- Folding leg of a portable fire monitor; it swings about a vertical pivot and locks spread or folded.
- Datum: the floor below the pivot axis. The base's arm is 34 mm wide and lies from 56 to 74 mm up; its end reaches 29.5 mm from the pivot toward the foot.
- Pivot screw: 12 mm shoulder, head 22 x 4, M10 end.
- Lock bolt: 10 mm, 45 long, 65 mm up, pointing at the pivot. It enters the arm to 11 mm from the axis and draws back 19 mm against a 9 mm spring 36 long. Its 4 x 40 cross pin is pulled by hand, from either side.
- Spike: M10 stud 18 long, seated 33 mm up, 293 mm from the pivot.
- A reflective strip, 192 x 10, shows on top.
- Load: 2 kN upward at the spike, on uneven ground.
- Mud and water; 800 a year.

The foot's load bends the leg hardest at the pivot, where the metal must also make room for base, screw and bolt. That asks for a strong alloy, so the leg is milled from 7075-T6 bar and hard anodised.

A fork 34 mm wide straddles the base with 0.1 mm above and below. Its lower tine is 13.9 thick and takes the M10 thread. The upper is 7.9, and 3.8 under the sunk screw head: the place to proof-load.

Beyond the fork the body narrows to 22 x 32. The bolt's hole runs 62 mm in from the fork's floor, and a slot through both sides lets the cross pin travel 19 mm. Side flutes 4 mm deep start where that hole ends; they lie at mid-height, where bending stress is low, and save mass. The strip lies in a groove 2 mm deep, out of reach of scrapes. The toe widens to a 28 mm boss around the spike's thread.

CAD program (FreeCAD, mm):

```python
"""Leg."""

import math
import FreeCAD as App
import Part
from FreeCAD import Vector

LEAD_IN = 0.5
COARSE = {3: 0.5, 4: 0.7, 5: 0.8, 6: 1, 8: 1.25, 10: 1.5, 12: 1.75}
UP = Vector(0, 0, 1)
DOWN = Vector(0, 0, -1)
PLUS_X = Vector(1, 0, 0)
PLUS_Y = Vector(0, 1, 0)
BASE_Z = 56
BASE_T = 18
BASE_TOP = BASE_Z + BASE_T
PIVOT_D = 12
PIVOT_THREAD = 10
PIVOT_HEAD_D = 22
PIVOT_HEAD_H = 4
LEG_L, LEG_W, LEG_Z0, LEG_Z1 = 293, 22, 42, 74
FORK_W, FORK_BACK, FORK_END, FORK_TAPER, FORK_TOP, FORK_FLOOR, FORK_PLAY, FORK_CORNER = 34, 17, 34, 10, 82, 30, 0.1, 7
TOE_D, TOE_Z0, TOE_Z1, TOE_FILLET, HEEL_R = 28, 33, 80, 7.5, 5
STRIP_X0 = 66
STRIP_X1 = 260
GROOVE_W = 12
GROOVE_DEPTH = 2
FLUTE_X0, FLUTE_X1, FLUTE_W, FLUTE_DEPTH, FLUTE_Z = 92, 264, 12, 4, 58
LOCK_D = 10
LOCK_Z = 65
LOCK_TRAVEL = 19
LOCK_FLOOR = 92
LOCK_PIN_X = 50
LOCK_PIN_D = 4
LOCK_SLOT_W = 4.6
SPIKE_THREAD = 10
SPIKE_STUD = 18


def hole(at, into, d, depth, blind=False, seat=None):
    """A drilled hole, `depth` at its full diameter; seat: (diameter, depth) of a counterbore."""
    tools = [Part.makeCylinder(d / 2, depth + 1, at - into, into)]
    if blind:
        point = d / 2 / math.tan(math.radians(59))
        tools.append(Part.makeCone(d / 2, 0, point, at + into * depth, into))
    if seat:
        tools.append(Part.makeCylinder(seat[0] / 2, seat[1] + 2, at - into * 2, into))
    return tools


def tapped(at, into, d, length, blind=True):
    """A thread `length` long; a blind one is drilled 2.5 pitches deeper."""
    pitch = COARSE[d]
    tools = hole(at, into, d, length)
    if blind:
        tools += hole(at, into, d - pitch, length + 2.5 * pitch, blind=True)
    return tools


LEG_PIVOT_HOLES = hole(Vector(0, 0, FORK_TOP), DOWN, PIVOT_D, FORK_TOP - BASE_TOP + 4, seat=(PIVOT_HEAD_D + 0.5, PIVOT_HEAD_H + 0.1))
LEG_LOW_HOLES = tapped(Vector(0, 0, LEG_Z0), UP, PIVOT_THREAD, BASE_Z - LEG_Z0, blind=False) + tapped(Vector(LEG_L, 0, TOE_Z0), UP, SPIKE_THREAD, SPIKE_STUD + 3)
LEG_LOCK_HOLES = hole(Vector(FORK_FLOOR, 0, LOCK_Z), PLUS_X, LOCK_D + 0.1, LOCK_FLOOR - FORK_FLOOR, blind=True)


def leg_blank():
    """The leg's plan at full height, with its inner corners rounded."""
    side = [(-FORK_BACK, FORK_W / 2 - FORK_CORNER), (FORK_CORNER - FORK_BACK, FORK_W / 2), (FORK_END, FORK_W / 2), (FORK_END + FORK_TAPER, LEG_W / 2), (LEG_L, LEG_W / 2)]
    points = [Vector(x, -y, TOE_Z0) for x, y in side] + [Vector(x, y, TOE_Z0) for x, y in side[::-1]]
    height = FORK_TOP - TOE_Z0
    blank = Part.Face(Part.makePolygon(points + points[:1])).extrude(UP * height)
    toe = Part.makeCylinder(TOE_D / 2, height, Vector(LEG_L, 0, TOE_Z0))
    blank = blank.fuse(toe).removeSplitter()
    corners = [e for e in blank.Edges if e.BoundBox.ZLength > 1 and abs(abs(e.CenterOfMass.y) - LEG_W / 2) < 0.01]
    return blank.makeFillet(TOE_FILLET, corners)


def slot_outline(x0, x1, width, y, z, across):
    """A slot along x, from x0 to x1 overall."""
    r = width / 2
    a, b = Vector(x0 + r, y, z), Vector(x1 - r, y, z)
    along, side = PLUS_X * r, across * r
    edges = [
        Part.LineSegment(a - side, b - side),
        Part.Arc(b - side, b + along, b + side),
        Part.LineSegment(b + side, a + side),
        Part.Arc(a + side, a - along, a - side),
    ]
    return Part.Face(Part.Wire([e.toShape() for e in edges]))


RAMP_END, HEEL_X = FORK_END + FORK_TOP - LEG_Z1, LEG_L - TOE_D / 2


def leg_sides():
    """What is cut away above and below the leg, seen from the side."""
    end = LEG_L + TOE_D
    above = [(FORK_END, FORK_TOP), (RAMP_END, LEG_Z1), (end, LEG_Z1), (end, FORK_TOP), (FORK_END, FORK_TOP)]
    below = [(HEEL_X - HEEL_R, LEG_Z0), (-FORK_W, LEG_Z0), (-FORK_W, TOE_Z0), (HEEL_X, TOE_Z0), (HEEL_X, LEG_Z0 - HEEL_R)]
    above = Part.makePolygon([Vector(x, -FORK_W, z) for x, z in above])
    below = [Vector(x, -FORK_W, z) for x, z in below]
    sag = HEEL_R * (1 - math.sqrt(0.5))
    heel = Part.Arc(below[-1], Vector(HEEL_X - sag, -FORK_W, LEG_Z0 - sag), below[0])
    below = Part.Wire(Part.makePolygon(below).Edges + [heel.toShape()])
    return Part.Face(above), Part.Face(below)


leg = leg_blank()
for side in leg_sides():
    leg = leg.cut(side.extrude(PLUS_Y * (2 * FORK_W)))

# the toe's round boss
boss = Part.makeCylinder(TOE_D / 2, TOE_Z1 - LEG_Z1, Vector(LEG_L, 0, LEG_Z1))
boss = boss.makeChamfer(LEAD_IN, [e for e in boss.Edges if abs(e.CenterOfMass.z - TOE_Z1) < 0.01])
leg = leg.fuse(boss).removeSplitter()

# the fork that straddles the base
gap = BASE_T + 2 * FORK_PLAY
leg = leg.cut(Part.makeBox(2 * FORK_W, 2 * FORK_W, gap, Vector(FORK_FLOOR - 2 * FORK_W, -FORK_W, BASE_Z - FORK_PLAY)))

leg = leg.cut(slot_outline(STRIP_X0, STRIP_X1, GROOVE_W, 0, LEG_Z1, PLUS_Y).extrude(DOWN * GROOVE_DEPTH))
for side in (-1, 1):
    flute = slot_outline(FLUTE_X0, FLUTE_X1, FLUTE_W, side * LEG_W / 2 - FLUTE_DEPTH, FLUTE_Z, UP)
    leg = leg.cut(flute.extrude(PLUS_Y * (2 * FLUTE_DEPTH)))
lock_slot = slot_outline(LOCK_PIN_X - LOCK_PIN_D / 2, LOCK_PIN_X + LOCK_TRAVEL + LOCK_PIN_D / 2, LOCK_SLOT_W, -FORK_W, LOCK_Z, UP)
leg = leg.cut(lock_slot.extrude(PLUS_Y * (2 * FORK_W)))

for tool in LEG_PIVOT_HOLES + LEG_LOW_HOLES + LEG_LOCK_HOLES:
    leg = leg.cut(tool)

result = leg.removeSplitter()
Part.show(result)
```
